An oil tank, 320 mm wide, 900 long and 510 high outside, is closed by two wall pieces and a floor set inside them. This piece forms the rear end and one long side.

- The other wall piece covers the full 320 mm of the front end and is 3 mm thick; this one meets its inner face.
- Two pipe sockets, 32 mm outside with G1/2 threads, sit on the outside of the rear end. Their axes are 120 mm from the outer face of the long side, 21 and 445 mm above the lower edge. Oil must pass through both.
- Rim bars are welded round the outside, flush with the top.
- Mineral oil stands to 445 mm, at up to 85 °C. A relief valve opens at 0.1 bar, so the foot can see 14 kPa.
- It must stay oil-tight for many years.
- 200 a year.

The piece has to hold oil, so every seam saved is one leak path fewer. One sheet of S235, laser-cut and folded once, makes the end and the long side with no weld at their corner. The fold has a 3 mm inside radius.

The long side stops 3 mm short of the tank's 900 mm, so it butts against the inside of the front wall and leaves a corner for a fillet weld.

The sheet is 3 mm. Taken as a plate held at all edges, the 510 mm high side sees about 0.5 × 0.014 × 510² / 3² = 200 MPa with the relief valve just opening, under the steel's 235. In 2 mm sheet the same sum gives 455 MPa. The margin is thin, but oil alone loads it far less.

Both ports are plain 18 mm holes, smaller than the socket threads, so the sockets cover them fully. The long cut edges are broken 0.3 mm, so that paint holds on them.

CAD program (CadQuery, mm):

```python
"""Rear wall."""

import cadquery as cq

TANK_W, TANK_L, TANK_T = 320, 900, 3
TANK_Z, RIM_Z = 65, 575
DRAIN_AT, GLASS_AT = (40, 86), (40, 510)  # x from the tank's middle, z from the ground, TANK_Z below the wall; the wall is drawn half a turn round, so x changes sign
EDGE_BREAK, SHORT_EDGE = 0.3, 10  # on the cut edges of the outer panels
PORT_D = 18


def break_edges(panel):
    """Breaks a panel's cut edges on both sides. Round holes and short ends are drawn square"""
    return (
        panel.faces("<Z or >Z or >X or >Y")
        .edges()
        .filter(lambda edge: edge.Length() > SHORT_EDGE)
        .chamfer(EDGE_BREAK)
    )


def wall_blank():
    """One long side and one end, about the tank's middle."""
    x, y = TANK_W / 2, TANK_L / 2
    # square bend, inside radius one thickness
    return (
        cq.Workplane("XY")
        .moveTo(-x, y - TANK_T)
        .lineTo(-x, -y + 2 * TANK_T)
        .tangentArcPoint((2 * TANK_T, -2 * TANK_T))
        .lineTo(x, -y)
        .lineTo(x, -y + TANK_T)
        .lineTo(-x + 2 * TANK_T, -y + TANK_T)
        .tangentArcPoint((-TANK_T, TANK_T))
        .lineTo(-x + TANK_T, y - TANK_T)
        .close()
        .extrude(RIM_Z - TANK_Z)
    )


ports = (
    cq.Workplane("XZ")
    .pushPoints([(-x, z - TANK_Z) for x, z in (DRAIN_AT, GLASS_AT)])
    .circle(PORT_D / 2)
    .extrude(TANK_L / 2)
)

wall = wall_blank().cut(ports)

result = break_edges(wall)
```
